The forearm of our robot rolls about its own length. We need the fixed housing for that drive, bolted to the front of the elbow. Distances run forward from the elbow's front face.

The elbow has a 62 mm bore, 20 mm deep, and M5 threads at (±32, ±32); its side face is 39 mm from the axis. The motor's stator is 50 x 20 mm, from -1 to +19, and its end shield closes at -4 with four M3 screws on a 56 mm circle. The input bearing is 24 x 5, from 21 to 26, and a retainer with three M3 screws on a 38 mm circle holds it from the front.

The gear and its output bearing are 70 mm in diameter, from 30 to 73, held by sixteen M3 screws on a 62 mm circle from the front. A 55 mm spigot, 2 mm long, centres the gear at its back. A second bearing for the forearm, 55 x 72 x 9, begins at 115. The turning forearm starts at 127.

Bending reaches 440 N m at peak, and roll torque 120 N m. It works outdoors. Sixty a year.

Motor, gear and both forearm bearings lie on one axis, so I turn the housing from both ends in 6061 and mill only flange and holes.

The gear goes in from the front, so the bore stays at 70.8 mm from the gear's seat to the nose and opens to 71.98 mm for the second bearing. That bearing sits about 53 mm ahead of the gear's own, so the two share the forearm's bending as a couple instead of leaving it all to the gear.

The thinnest wall is behind the collar, 76 mm over 70.8, or 2.6 mm. The gear is held only at its seat, so this wall has to bring the second bearing's force back there. If the two bearings take all 440 N m as a couple, that force is 440,000 / 53.5 = 8.2 kN, 89.5 mm ahead of the seat. The wall then sees up to 736 N m, or 736,000 / 10,640 = 69 MPa, which 6061 carries easily. A short cone leads up to an 82 mm collar, and the nose is 78 mm.

The foot is a flange 8 mm thick, milled to 78 x 80 mm so that it ends flush with the elbow's side. A 4 mm spigot centres it. The body ends at 126, 1 mm short of the forearm.

CAD program (CadQuery, mm):

```python
"""Roll housing. z runs forward from the gear's output face, which lies 73 mm ahead of the elbow's front face; x points to the elbow's side."""

import cadquery as cq

ROLL_X = 135
ELBOW_SIDES = (-54, 39)
ELBOW_FRONT = 62
FLANGE_T = 8
FLANGE_SCREW = 32
ROLL_NECK = 76
ROLL_COLLAR = 82
CAN_D = 62
NOSE_D, NOSE, NOSE_BEARING = 78, 53, 42  # the sleeve ahead of the collar holds a second bearing for the forearm's bending
SMALL = dict(outside=24, width=5, stator=50, motor=20, can_circle=56, retainer_circle=38)
G20 = dict(od=70, circle=62, count=16, screw=3, bearing=14, length=29, cup=51, input=SMALL)
PROUD = 4
WAVE_Z = 4
GEAR_ROOM = 0.8
CLEAR = {5: 5.5}
PITCH = {3: 0.5}
BEARINGS = {"61811": (55, 72, 9, 62)}
LEAD_IN = 0.5
PRESS = 0.02


def spline_seat(gear):
    """Where the circular spline lies on its housing. The cup's mouth and the wave generator end there too, under the teeth."""
    return -gear["bearing"] - gear["length"]


def back_of(gear):
    """The floor of the recess behind the gear, in which the input bearing's retainer lies."""
    return spline_seat(gear) - WAVE_Z


def recess(gear):
    """That recess centres the circular spline."""
    return gear["cup"] + 4


def can_end(drive):
    """How far a frameless motor's can reaches behind the gear."""
    return drive["width"] + 2 + drive["motor"] + 3


seat, back, foot = spline_seat(G20), back_of(G20), ELBOW_FRONT - ROLL_X
can, side = back - can_end(G20["input"]), ELBOW_SIDES[1]
shoulder = back - SMALL["width"]
stator_end = shoulder - 2

can_r, flange_r, neck_r, collar_r, nose_r = (CAN_D - 0.03) / 2, 104 / 2, ROLL_NECK / 2, ROLL_COLLAR / 2, NOSE_D / 2
stator_r, lip_r, bearing_r = SMALL["stator"] / 2, (SMALL["outside"] - 3) / 2, (SMALL["outside"] - PRESS / 2) / 2
recess_r, gear_r, nose_bore_r = recess(G20) / 2, (G20["od"] + GEAR_ROOM) / 2, (BEARINGS["61811"][1] - PRESS) / 2
c = LEAD_IN
step = 0.4 * (nose_bore_r - gear_r)

# Outer edges are broken.
outside = [
    (can_r - c, can), (can_r, can + c), (can_r, foot),
    (flange_r - c, foot), (flange_r, foot + c),
    (flange_r, foot + FLANGE_T - c), (flange_r - c, foot + FLANGE_T),
    (neck_r, foot + FLANGE_T), (neck_r, -34),
    (collar_r, -20.5), (collar_r, -PROUD - c), (collar_r - c, -PROUD),
    (nose_r, -PROUD), (nose_r, NOSE - c), (nose_r - c, NOSE),
]
# The steps inside, from the front.
inside = [
    (nose_bore_r + c, NOSE), (nose_bore_r, NOSE - c), (nose_bore_r, NOSE_BEARING),
    (gear_r + step, NOSE_BEARING), (gear_r, NOSE_BEARING - step), (gear_r, seat),
    (recess_r + c, seat), (recess_r, seat - c), (recess_r, back),
    (bearing_r + c, back), (bearing_r, back - c), (bearing_r, shoulder),
    (lip_r + c, shoulder), (lip_r, shoulder - c),
    (lip_r, stator_end + c), (lip_r + c, stator_end),
    (stator_r, stator_end), (stator_r, can + c), (stator_r + c, can),
]
body = cq.Workplane("XZ").polyline(outside + inside).close().revolve(360, (0, 0), (0, 1))

flange_trim = (
    cq.Workplane("XY", origin=(0, 0, foot))
    .circle(60)
    .rect(2 * side, 2 * (side + 1))
    .extrude(FLANGE_T)
)
flange_holes = (
    cq.Workplane("XY", origin=(0, 0, foot))
    .rect(2 * FLANGE_SCREW, 2 * FLANGE_SCREW, forConstruction=True)
    .vertices()
    .circle(CLEAR[5] / 2)
    .extrude(FLANGE_T)
)
stack_holes = (
    cq.Workplane("XY", origin=(0, 0, back - 8))
    .polarArray(G20["circle"] / 2, 180 / G20["count"], 360, G20["count"])
    .circle(G20["screw"] / 2)
    .extrude(seat - back + 8)
)

# For the bearing retainer and the end shield.
retainer_holes = (
    cq.Workplane("XY", origin=(0, 0, stator_end))
    .polarArray(SMALL["retainer_circle"] / 2, 0, 360, 3)
    .circle(3 / 2)
    .extrude(back - stator_end)
)
# Blind tapped holes, drilled on past the screw's tip.
shield_holes = (
    cq.Workplane("XY", origin=(0, 0, can))
    .polarArray(SMALL["can_circle"] / 2, 45, 360, 4)
    .circle(3 / 2)
    .extrude(round(6 + 3.2 * PITCH[3] + 0.6))
)

result = (
    body.cut(flange_trim)
    .cut(flange_holes)
    .cut(stack_holes)
    .cut(retainer_holes)
    .cut(shield_holes)
)
```
